- Locates a battery on the floor of a closed electrics box in a field robot.
- Datum: the middle of the battery's footprint, on the box floor.
- Battery: 130 mm fore and aft, 195 mm across, 170 mm high, 6.9 kg, edges rounded to 4 mm.
- Two separate hooks hold it down and stop it sideways. Their 30 mm wide feet stand on this part, from the battery's ends out to 123 mm from the datum.
- Each foot is held by an M5 screw that comes up through the floor 113.9 mm to either side of the datum.
- Load: 135 N fore or aft, from a 2 g jolt.
- Dry, but shaken.
- 120 a year.

Fore and aft nothing else holds the battery, so the tray has a lip along each of those sides. It is one piece of 1.9 mm 5052, laser-cut with two bends, and stays bare inside the dry box.

The lips' inner faces are 131 mm apart, which gives the battery 0.5 mm on each side. The bends' 2 mm inside radius stays clear of its 4 mm edges. The lips are 24 mm high and 195 mm long. Pushed at the top edge with 135 N, they see 3 N m, about 25 MPa, against a yield of 193.

At both ends a tongue 90 mm wide runs out under the hook's foot, with a 5.5 mm hole. The screw that holds the hook thus clamps the tray as well, and it needs no fastening of its own.

The model, in CadQuery:

```python
"""Battery tray."""

import math
import cadquery as cq

THIN = 1.9
BEND_R = {THIN: 2}
CLEAR = {3: 3.4, 4: 4.5, 5: 5.5, 6: 6.6, 8: 9, 12: 12.5}  # screw clearance holes
BATTERY = (130, 195, 170)
BATTERY_FOOT = 14
SIDES = (-1, 1)  # right, left

STRAP_HALF = BATTERY[1] / 2 + 0.5 + THIN


def flange(half, width, t, length, corner=3):
    """The right edge's bend with a plain wall after it."""
    inner, outer = BEND_R[t], BEND_R[t] + t
    s = math.sqrt(0.5)
    return (
        cq.Workplane("XZ")
        .moveTo(half, 0)
        .threePointArc((half + outer * s, outer - outer * s), (half + outer, outer))
        .lineTo(half + outer, outer + length)
        .lineTo(half + inner, outer + length)
        .lineTo(half + inner, outer)
        .threePointArc((half + inner * s, outer - inner * s), (half, t))
        .close()
        .extrude(width / 2, both=True)
        .edges("|X and >Z")
        .fillet(corner)
    )


def make_battery_tray():
    half, end = BATTERY[0] / 2 + 0.5 - BEND_R[THIN], STRAP_HALF + BATTERY_FOOT + 9
    base = (
        cq.Workplane("XY")
        .box(2 * half, BATTERY[1], THIN, centered=(True, True, False))
        .union(cq.Workplane("XY").box(90, 2 * end, THIN, centered=(True, True, False)))
        .edges("|Z")
        .filter(lambda e: abs(e.Center().x) < 46)
        .fillet(4)
    )
    side = flange(half, BATTERY[1], THIN, 20)
    return (
        base.union(side)
        .union(side.mirror("YZ"))
        .copyWorkplane(cq.Workplane("XY"))
        .pushPoints([(0, s * (STRAP_HALF + BATTERY_FOOT)) for s in SIDES])
        .circle(CLEAR[5] / 2)
        .cutBlind(THIN)
    )


result = make_battery_tray()
```
